- Closes the lower left side of a machine's cabinet, and comes off for service. Positions are from the cabinet's front (back) and the floor (up).
- Outer face: 25 outside the frame, flush with the front door, whose edge ends 38 back. The cabinet is 950 deep.
- Above: a water case, from 756 up. Behind: a rear panel, whose edge lies 23 inside this outer face.
- Four bosses with M4 threads, 23.5 long, stand on the frame at 63.4 and 920.6 back, 170 and 660 up.
- Mains isolator: a disc of 52 with a handle, 580 back and 650 up. Its rim stands 1 proud of the outer face. It is carried by the frame, and must stay wired when the panel is off.
- Two stiffening ribs, 830 × 68, join the inner face at 240 and 450 up. They take knocks and leaning.
- Dry room; 200 a year.

The isolator shapes this panel. A hole of 56 leaves 2 round its disc, so the panel lifts straight off over the handle and no wire has to be undone.

The rest is a shallow tray, 909.5 × 684, of DC01 sheet 1.52 thick. It starts 2.5 behind the front door and ends 2 below the water case, so neither rubs. All four edges are folded in by 20. That stiffens them and covers the gap to the frame except for the last 5, and the rear fold stays 3 clear of the rear panel.

Four holes of 4.5 take M4 button-head screws into the bosses. With its ribs the panel weighs about 10 kg, which one person can hold while setting the first screw.

Laser and press brake need no tool of their own, which suits 200 a year. Powder-coating comes after the ribs are welded in, since welding would burn it.

Coated all over, the panel would have no sure earth: the powder would insulate it from the bosses and the screw heads, and a loose mains wire behind it could make it live. So a ring of 14 round each screw hole is masked on the inner face before coating, which leaves 1 bare all round a boss of 12. The frame's designer is asked to keep the four bosses' ends, 12 across, free of paint too. The screws then clamp bare steel to the earthed frame, and the panel needs no earth wire that would have to be undone for service.

The model, in FreeCAD:

```python
"""Lower left panel."""

import FreeCAD as App
import Part
from FreeCAD import Vector
from math import sqrt

RIGHT = Vector(1, 0, 0)
SHEET = 1.52
TUBE = 50.8
HALF = 325
DEPTH = 950
SKIRT_Z = 70
DECK_Z = 756
SEAM = 2.5
FRAME_Y0 = 38
FRAME_Y1 = 946
POST_YS = (FRAME_Y0 + TUBE / 2, FRAME_Y1 - TUBE / 2)
PANEL_DEPTH = 20
SIDE_Y = FRAME_Y0 + SEAM
LOWER_ZS = (SKIRT_Z, DECK_Z - 2)
BEND = 2 * SHEET  # outer radius

LOWER_BOSSES = [(y, z) for y in POST_YS for z in (170, 660)]
ISOLATOR_AT = (4 - HALF, 580, 650)
CLEARANCE = 4.5  # M4


def flange(a, b, up, depth, t, ear):
    """Folds the edge a to b of a sheet's outer face toward up; the sheet lies to the left, seen from up. Ears close the corners."""
    length = (b - a).Length
    along = (b - a).normalize()
    inward = up.cross(along)
    start = a + along * BEND

    def at(u, v):
        return start + inward * u + up * v

    # Both arcs of the bend are centred on (BEND, BEND)
    outer_mid = BEND - BEND * sqrt(0.5)
    inner_mid = BEND - (BEND - t) * sqrt(0.5)
    section = Part.Wire([
        Part.LineSegment(at(0, depth), at(0, BEND)).toShape(),
        Part.Arc(at(0, BEND), at(outer_mid, outer_mid), at(BEND, 0)).toShape(),
        Part.LineSegment(at(BEND, 0), at(BEND, t)).toShape(),
        Part.Arc(at(BEND, t), at(inner_mid, inner_mid), at(t, BEND)).toShape(),
        Part.LineSegment(at(t, BEND), at(t, depth)).toShape(),
        Part.LineSegment(at(t, depth), at(0, depth)).toShape(),
    ])
    fold = Part.Face(section).extrude(along * (length - 2 * BEND))

    corners = [at(0, BEND), at(t, BEND), at(t, depth), at(0, depth), at(0, BEND)]
    ears = Part.Face(Part.makePolygon([p - along * ear for p in corners]))
    return fold.fuse(ears.extrude(along * (length - 2 * BEND + 2 * ear)))


# A panel with four flanges toward +X; those at the ends of Y overlap the others.
rim = [
    Vector(-HALF, SIDE_Y, LOWER_ZS[0]),
    Vector(-HALF, DEPTH, LOWER_ZS[0]),
    Vector(-HALF, DEPTH, LOWER_ZS[1]),
    Vector(-HALF, SIDE_Y, LOWER_ZS[1]),
]
panel = Part.makeBox(
    SHEET,
    DEPTH - SIDE_Y - 2 * BEND,
    LOWER_ZS[1] - LOWER_ZS[0] - 2 * BEND,
    rim[0] + Vector(0, BEND, BEND),
)
flanges = [
    flange(rim[k], rim[(k + 1) % 4], RIGHT, PANEL_DEPTH, SHEET, ear)
    for k, ear in enumerate(2 * [SHEET - 0.25, 2 * SHEET])
]
panel = panel.multiFuse(flanges).removeSplitter()

holes = [Part.makeCylinder(56 / 2, SHEET, Vector(-HALF, *ISOLATOR_AT[1:]), RIGHT)]
# Clearance holes; a ring of 14 round each stays free of powder on the inner face, to earth the panel
holes += [Part.makeCylinder(CLEARANCE / 2, SHEET, Vector(-HALF, y, z), RIGHT) for y, z in LOWER_BOSSES]

result = panel.cut(holes)
Part.show(result)
```
